The output of a waterproof servo: gear and shaft turn together, and the shaft's end is exposed to water. Heights are in mm from the gear's underside.

- Driven by a 13-tooth pinion, module 0.38, shift +0.4, 20°, centres 10.45, from 0 to 4.1. Case room is 8.38 in radius. From 4.1 another wheel comes within 3.5 of the axis.
- Lower bearing 5 x 8 x 2.5 from 0, running round a fixed boss; upper 6 x 10 x 2.5 from 7.0. The upper must slide on by hand.
- Sealing ring 6 x 1 from 9.5 to 10.7.
- Horn: 25-tooth spline, 5.9 across, 3.8 long, with an M2.5 x 6 screw through a 0.8 floor.
- Holds a sensor coupling, 5.0 x 3.6 x 2.1 with round ends, above the lower bearing.
- Carries a 2 x 6 spring pin, standing 3 out at radius 5.7. In mid-travel it points away from the pinion, in line with the coupling's length; the case stops it 90° to each side, before it can reach the other wheel.
- 0.38 N·m, and 52 N sideways at 15.8.
- 50,000 a year.

Water and the spline's load call for stainless steel, here 316. Cutting gear teeth, spline, a blind slot and a pin hole from bar would take many operations. At 50,000 a year metal injection moulding forms them together, and only bearing seats, end face and thread are machined.

The gear has 42 teeth, 3.6 mm wide, and tips 16.3 across, close to the limit of the room. The teeth carry 380/7.98 = 48 N.

The lower bearing's outer ring is pressed into a 7.995 pocket in the underside, with the coupling's slot above it. The 5.99 journal slides in the upper bearing, and a 6.5 collar stops 0.15 short of it, so closing the case puts no thrust on the balls.

A 20° ramp from the spline's roots to the journal lets ring and bearing ride up. At the spline's foot, 52 N × 5.1 mm over 12.8 mm³ gives 21 MPa of bending. The stop pin's hole is 3 deep and blind, so the pin stands on its floor.

The model, in CadQuery:

```python
"""Output gear."""

import math
import cadquery as cq

DECK_TOP_Z = 21.6
LEAD_IN = 0.3
STAGE_1 = (0.3, 10, 47, 1.0, 0.2)
STAGE_2 = (0.285, 11, 49, 1.3, 0.18)
STAGE_3 = (0.285, 12, 48, 2.6, 0.06)
STAGE_4 = (0.38, 13, 42, 3.6, 0.04)
PRESSURE_ANGLE = 20
SHIFT = 0.4  # pinions plus, wheels minus
WHEEL_ADDENDUM = 0.8  # keeps the tips out of the pinions' roots; the contact ratio is 1.24 or more
ROOT_ROUND = 0.25  # of a module: the round root ends at least this far above the root circle
CASE_GAP = 0.3  # between a wheel and the case
WHEEL_GAP = 0.5  # between wheels that pass over each other: end play takes 0.3 of it at most, and tilt 0.12
UPPER_BEARING = (6, 10, 2.5)  # MR106
LOWER_BEARING = (5, 8, 2.5)  # MR85ZZ
POCKET_GRIP = 0.005  # the lower bearing in its turned seat: it takes 0.004 of the bearing's 0.008 to 0.013 of radial play
JOURNAL_PLAY = 0.01
JOURNAL_D = UPPER_BEARING[0] - JOURNAL_PLAY
POCKET_D = LOWER_BEARING[1] - POCKET_GRIP
COLLAR_D = 6.5
SHAFT_FLOAT = 0.15  # between collar and upper bearing, so that the closed case puts no thrust on the bearings
RELIEF = (6.8, 0.2)
RAMP_ANGLE = 20  # from the spline's roots up to the journal: the lead-in for ring and bearing
SPLINE_TEETH = 25
SPLINE_D = 5.9
SPLINE_L = 3.8
SPLINE_MODULE = 0.22
SPLINE_ANGLE = 30
SPLINE_SHIFT = 0.5
SHAFT_L = 14.5
SHAFT_CHAMFER = 0.2
STOP_PIN = (2, 6)  # slotted spring pin ISO 8752, in an H12 hole
STOP_R = 5.7
STOP_OUT = 3.0
INSERT = (5.0, 3.6, 2.1)
HORN_FLOOR = 0.8
HORN_SCREW = (2.5, 6, 5.0, 2.1)  # ISO 7045 M2.5 x 6: thread, length, head's diameter and height
HORN_SCREW_PITCH = 0.45
FIRST_Z = DECK_TOP_Z + CASE_GAP
SECOND_Z = FIRST_Z + STAGE_1[3] + WHEEL_GAP
OUTPUT_Z = SECOND_Z + STAGE_2[3] + WHEEL_GAP
HUB_TOP_Z = OUTPUT_Z + STAGE_4[3]
THIRD_WHEEL_Z = HUB_TOP_Z + WHEEL_GAP
BEARING_Z = THIRD_WHEEL_Z + STAGE_3[3] + CASE_GAP
COLLAR_Z = BEARING_Z - SHAFT_FLOAT
THREAD_DEPTH = HORN_SCREW[1] - HORN_FLOOR + 0.7
DRILL_DEPTH = THREAD_DEPTH + 0.7
SPLINE_ROOT_R = SPLINE_MODULE * (SPLINE_TEETH / 2 + SPLINE_SHIFT - 1.25)
RAMP_SLOPE = math.tan(math.radians(RAMP_ANGLE))


def level(z):
    return cq.Workplane("XY", origin=(0, 0, z))


def wheel_tip(stage):
    return stage[0] * (stage[2] / 2 - SHIFT + WHEEL_ADDENDUM)


def toothed(z, module, teeth, shift, tip, thinning, phase=0.0, angle=PRESSURE_ANGLE):
    """An involute gear's outline at height z, with round roots; a tooth points to +x, turned on by phase pitches."""
    alpha, pitch = math.radians(angle), module * teeth / 2
    base = pitch * math.cos(alpha)
    root = pitch + module * (shift - 1.25)
    start = max(base, root + ROOT_ROUND * module)
    involute = lambda a: math.tan(a) - a
    half = lambda r: (math.pi / 2 + 2 * shift * math.tan(alpha) - thinning) / teeth + involute(alpha) - involute(math.acos(base / max(r, base)))
    at = lambda r, a: (r * math.cos(a), r * math.sin(a))
    step, flank = 2 * math.pi / teeth, (start + tip) / 2
    outline = level(z).moveTo(*at(start, phase * step - half(start)))
    for k in range(teeth):
        mid = (k + phase) * step
        outline = (
            outline
            .threePointArc(at(flank, mid - half(flank)), at(tip, mid - half(tip)))
            .threePointArc(at(tip, mid), at(tip, mid + half(tip)))
            .threePointArc(at(flank, mid + half(flank)), at(start, mid + half(start)))
            .threePointArc(at(root, mid + step / 2), at(start, mid + step - half(start)))
        )
    return outline.close()


def wheel(z, stage, mesh=180):
    """A gap points to the mesh."""
    return toothed(z, stage[0], stage[2], -SHIFT, wheel_tip(stage), stage[4], phase=(stage[2] * mesh / 360 + 0.5) % 1)


def revolved(*points):
    """A half section (radius, height) turned about z."""
    return cq.Workplane("XZ").polyline(points).close().revolve(360, (0, 0, 0), (0, 1, 0))


def spline(z):
    """The 25-tooth standard servo spline."""
    return toothed(z, SPLINE_MODULE, SPLINE_TEETH, SPLINE_SHIFT, SPLINE_D / 2, 0, angle=SPLINE_ANGLE)


collar_top, spline_z = COLLAR_Z - OUTPUT_Z, SHAFT_L - SPLINE_L
pocket_r, core_r = POCKET_D / 2, (HORN_SCREW[0] - HORN_SCREW_PITCH) / 2

gear = (
    wheel(0, STAGE_4).extrude(STAGE_4[3])
    .union(level(0).circle(COLLAR_D / 2).extrude(collar_top))
    .union(level(0).circle(JOURNAL_D / 2).extrude(spline_z))
    .union(spline(spline_z).extrude(SPLINE_L))
)

# lead-in for ring and bearing
ramp_r = SPLINE_ROOT_R - 0.05
ramp_top = spline_z + (JOURNAL_D / 2 - ramp_r) / RAMP_SLOPE
gear = gear.union(revolved((0, spline_z), (JOURNAL_D / 2, spline_z), (ramp_r, ramp_top), (0, ramp_top)))

r = SPLINE_D / 2
gear = gear.cut(revolved((r - SHAFT_CHAMFER, SHAFT_L), (r + SHAFT_CHAMFER, SHAFT_L - 2 * SHAFT_CHAMFER), (r + SHAFT_CHAMFER, SHAFT_L)))

# seat of the lower bearing
floor = LOWER_BEARING[2] + RELIEF[1]
gear = gear.cut(revolved(
    (0, 0), (pocket_r + SHAFT_CHAMFER, 0), (pocket_r, SHAFT_CHAMFER), (pocket_r, LOWER_BEARING[2]),
    (RELIEF[0] / 2, LOWER_BEARING[2]), (RELIEF[0] / 2, floor), (0, floor),
))

# slot for the drive insert
gear = gear.cut(level(floor).slot2D(INSERT[0], INSERT[1]).extrude(INSERT[2]))

thread_z, drill_z = SHAFT_L - THREAD_DEPTH, SHAFT_L - DRILL_DEPTH
gear = gear.cut(revolved(
    (0, drill_z - 0.6 * core_r), (core_r, drill_z), (core_r, thread_z),
    (HORN_SCREW[0] / 2, thread_z), (HORN_SCREW[0] / 2, SHAFT_L), (0, SHAFT_L),
))

# the stop pin stands on its hole's floor
stop_r, stop_top = STOP_PIN[0] / 2, STAGE_4[3]
stop_floor = stop_top - (STOP_PIN[1] - STOP_OUT)
stop_hole = revolved(
    (0, stop_floor), (stop_r, stop_floor), (stop_r, stop_top - LEAD_IN),
    (stop_r + SHAFT_CHAMFER, stop_top), (0, stop_top),
)
gear = gear.cut(stop_hole.translate((STOP_R, 0, 0)))

result = gear
```
